Behind a floor robot a trailing dust mop swivels on this part, which two parallel lifting arms raise by 30 mm. The arms measure 91 mm over their bushes and end on two 8 mm pins, one 30 mm above the other; taking the lower pin as datum, the swivel's upright axis is 78 mm behind, in a 10 mm bush whose flange bears on the mop's yoke 17 mm below the pin, and an 8 mm stop screw, 36 mm further back, must allow 11 degrees each way. The mop's cover has an opening 70 mm wide at 46 mm ahead of the swivel, a foot may press 200 N on the raised mop anywhere up to 138 mm behind the pins, and 1,500 a year are needed.

Pins at the front and a flat swivel behind suggest one sheet: a channel for the pins with a tongue running back from its floor. It is 3 mm S700MC, laser-cut, folded twice and powder-coated. Pin holes are drilled and the bush seat reamed after folding.

The cheeks stand 92 mm apart, 0.5 mm clear of the bushes at each side. The tongue is 46 mm wide. At 11 degrees its edge comes to 32.4 mm from the middle of the cover's opening, inside the 35 available. A curved slot, 8.4 mm wide at 36 mm radius, is the swing stop, so no extra part is needed.

The weak place is the floor beside the tongue, a strip 20 × 3 mm on each side that twists. A foot 85 mm behind the pins gives 8.5 N m a side, about 160 MPa in shear. At 138 mm it is about 255 MPa, and the tongue's root sees 200 × 128 / 69 = 371 MPa. S355 yields at 355 MPa, or 205 in shear: it would bear the first foot, but the second would pass its yield by about 24% in the strips and 5% at the root. So the steel is S700MC, which yields at 700 MPa, or 404 in shear: 1.6 times the stress in the strips and 1.9 times that at the root. It may crack at an inner radius of 3 mm, so the folds have 4.5 mm, which clears the bushes' flanges by 1 mm. Thicker S355 would hold too, but needs longer pins and screws.

CAD program (build123d, mm):

```python
"""Mop carrier, of 3 mm S700MC. Its origin is under the lift's pins."""

import math
from build123d import *

SIDES = (-1, 1)
FAR = 900  # reach of a cutting body
BRACKET_T, PIN_D, BUSH_D, EYE_R = 3, 8, 10, 8
FOLD_R = 4.5  # inner radius of the folds; S700MC may crack at less than 1.5 thicknesses
LINK_L = 60
LINK_RISE = 30
LINK_HALF = 44.5
CHEEK_X = 46
LIFT, PIVOT_Z, HORN_L, HORN_LEAD = 30, 86, 60, 14  # the horn leans toward the tool
DROOP = math.degrees(math.asin(LIFT / 2 / LINK_L))
REACH = LINK_L * math.cos(math.radians(DROOP))
TOOL_PIN_Z = PIVOT_Z - LIFT / 2
CHEEK_YS = (37, 158)
CHEEK_PITCH = 26
LIFTS = {  # pivot, way of the links, way of the actuator, side of the horn
    "mop": (CHEEK_YS[0] - CHEEK_PITCH / 2, -1, 1, -1), "squeegee": (CHEEK_YS[1] - CHEEK_PITCH / 2, -1, -1, 1), "head": (CHEEK_YS[1] + CHEEK_PITCH / 2, 1, 1, 1)}
HORN_X = LINK_HALF - BRACKET_T / 2
HORN_TIP = Vector(HORN_LEAD, HORN_L).rotate(Axis.Z, -DROOP)
STROKE = LIFT * HORN_L / LINK_L
ACTUATOR_Z = PIVOT_Z + LINK_RISE + HORN_TIP.Y
ACTUATOR_SHUT = 121
FLOAT = 6  # at work the rod backs off so far in the horn's slot, and the tool lies on the floor by its weight
SWIVEL_Y = -112
MOP_SWING_LIMIT = 11
TONGUE_Z = 55
TONGUE_W = 46
TONGUE_TAIL = 27
SWIVEL_SCREWS = ((0, 0), (0, -36))  # the swivel, and the stop that runs in a slot of the tongue
AHEAD = (0, 1, 0)


def lift_places(name):
    """The pivot of the lower link, the tool's lower pin, the horn's pin and the actuator's lug."""
    y, way, side, hand = LIFTS[name]
    horn = Vector(hand * HORN_X, y + way * HORN_TIP.X, ACTUATOR_Z)
    length = ACTUATOR_SHUT + (STROKE if way != side else FLOAT)
    return Vector(0, y, PIVOT_Z), Vector(0, y + way * REACH, TOOL_PIN_Z), horn, horn + Vector(0, side * length, 0)


def rod(d, start, end):
    way = Vector(end) - Vector(start)
    return Solid.make_cylinder(d / 2, way.length, Plane(start, z_dir=way))


def bent(points, t, radius=None):
    """The section of a sheet whose middle follows the points; the inner radius is one thickness unless given."""
    line = [Vector(p) for p in points]
    ways = [(b - a).normalized() for a, b in zip(line, line[1:])]
    turns = list(zip([ways[0], *ways], [*ways, ways[-1]]))
    mitres = [Vector(-(a + b).Y, (a + b).X) * (t / 2 / (1 + a.dot(b))) for a, b in turns]
    with BuildSketch() as section:
        Polygon(*[p - m for p, m in zip(line, mitres)], *[p + m for p, m in zip(line, mitres)][::-1], align=None)
        for p, m, (a, b) in list(zip(line, mitres, turns))[1:-1]:
            for side in SIDES:
                inner = side * a.cross(b).Z > 0
                fillet(section.vertices().sort_by_distance(p + m * side)[0], (radius or t) + (0 if inner else t))
    return section.sketch


def strip_y(points, t, y0, y1, radius=None):
    """A bent strip drawn in (x, z), from y0 to y1."""
    with BuildPart() as strip:
        extrude(Plane.XZ.offset(-y0) * bent(points, t, radius), y1 - y0, dir=AHEAD)
    return strip.part


def drills(d, points, plane=Plane.XY, depth=(-6, 6)):
    """Round cutters square to a plane."""
    return [rod(d, plane.from_local_coords((*p, depth[0])), plane.from_local_coords((*p, depth[1]))) for p in points]


def pin_holes(points):
    return drills(PIN_D + 0.1, points, Plane.YZ, (-FAR, FAR))


def tool_fork(floor, y0, y1):
    """A channel that stands on z = 0, which is at the height floor, and takes both pins of a lift."""
    x, pin = CHEEK_X + BRACKET_T / 2, TOOL_PIN_Z - floor
    top = pin + LINK_RISE + EYE_R
    with BuildPart() as fork:
        add(strip_y([(-x, top), (-x, BRACKET_T / 2), (x, BRACKET_T / 2), (x, top)], BRACKET_T, y0, y1, FOLD_R))
        fillet(fork.edges().filter_by(Axis.X).group_by(Axis.Z)[-1], 6)
        add(pin_holes([(0, pin), (0, pin + LINK_RISE)]), mode=Mode.SUBTRACT)
    return fork.part


swivel = SWIVEL_Y - lift_places("mop")[1].Y
with BuildPart() as carrier:
    add(tool_fork(TONGUE_Z, -10, 10))
    with BuildSketch():
        tail, r = swivel - TONGUE_TAIL, -SWIVEL_SCREWS[1][1]
        Polygon((-TONGUE_W / 2, 0), (-TONGUE_W / 2, tail), (TONGUE_W / 2, tail), (TONGUE_W / 2, 0), align=None)
        with Locations((0, tail)):
            Circle(TONGUE_W / 2)
        with Locations((0, swivel)):
            Circle(BUSH_D / 2, mode=Mode.SUBTRACT)
        half = MOP_SWING_LIMIT - math.degrees(0.2 / r)
        SlotArc(CenterArc((0, swivel), r, -90 - half, 2 * half), PIN_D + 0.4, mode=Mode.SUBTRACT)
    extrude(amount=BRACKET_T)

result = carrier.part
```
